This shaft is the elbow pivot of a heavy robot arm: a fork holds it, and an eye swings on it on two taper roller bearings with 55 mm bores. Along the shaft from the fork's outer face, which is flat and 160 mm across, the first fork cheek has a 70 mm bore down to 87 mm; a 70 mm seal runs from 92 to 102; the inner rings' outer ends lie at 103.25 and 285.75; and a 60 mm long sleeve on the shaft fills the second cheek and ends at 345.75, where a 14 mm thick M50 × 1.5 nut clamps the stack. The pivot carries 62 kN, about 50 of it on the first bearing, and must come apart for service; 60 a year.

Everything slides on from one end, so the diameters step down from a flange: 70 mm in the first cheek and under the seal, 55 in the bearings, then M50. The step at 103.25 mm is the stop for the first inner ring. The thread begins 5 mm inside the sleeve, so the nut always reaches it, and ends 3 mm beyond the nut.

The first bearing's inner ring ends 37 mm from the cheek, and its force acts nearer than that. That bends the 55 mm section with at most 50 kN × 37 mm = 1.85 kN m, or 113 MPa. The bearings set the diameter, and 42CrMo4 leaves a wide margin for shocks.

A flange 156 mm across and 12 thick, with eight M8 screws, stops the shaft from turning or creeping out. The bearing seat is 0.01 mm under size, so the rings slide on by hand. Journals and thread are turned in one chucking to run true, and the journals are then ground.

CAD program (CadQuery, mm):

```python
"""Elbow shaft."""

import cadquery as cq

LEAD_IN = 1  # chamfer at the mouth of each seat
CLEAR = {3: 3.4, 4: 4.5, 5: 5.5, 6: 6.6, 8: 9, 10: 11, 12: 13.5, 16: 17.5, 20: 22}
SINK = {6: 11, 8: 15, 10: 18, 12: 20, 16: 26, 20: 33}

TAPER_BORE = 55  # bore
TAPER_T = 22.75  # width in all, back to back

# Elbow pivot
FACE, NEAR, FAR = -232, -140, 65
FLANGE = 156
SCREW_R, SCREW_COUNT, SCREW_M, SCREW_START = 62, 8, 8, 22.5

JOURNAL = 70
BEARING_DEEP = 34
SLEEVE_L = 60
PIVOT_FLANGE = 12
NUT_M = 50
NUT_T = 14
RING_BACK = BEARING_DEEP - TAPER_T  # the inner ring's back, inside the eye's face


def pivot_steps():
    """Along z from the flange's seat. The cones slide on, and a slotted M50x1.5 nut with a nylon ring clamps them."""
    first, end = NEAR + RING_BACK - FACE, FAR - RING_BACK + SLEEVE_L - FACE
    return [
        (JOURNAL - 0.04, 0, first),
        (TAPER_BORE - 0.01, first, end - 5),
        (NUT_M, end - 5, end + NUT_T + 3),
    ]


blank = (
    cq.Workplane("XY", origin=(0, 0, -PIVOT_FLANGE))
    .circle(FLANGE / 2)
    .extrude(PIVOT_FLANGE)
    .edges("%CIRCLE")
    .chamfer(LEAD_IN)
)
for d, z0, z1 in pivot_steps():
    blank = (
        blank.faces(">Z").workplane()
        .circle(d / 2)
        .extrude(z1 - z0)
        .faces(">Z").edges()
        .chamfer(LEAD_IN)
    )

result = (
    blank.faces("<Z").workplane()
    .polarArray(SCREW_R, SCREW_START, 360, SCREW_COUNT)
    .cboreHole(CLEAR[SCREW_M], SINK[SCREW_M], 7)
)
```
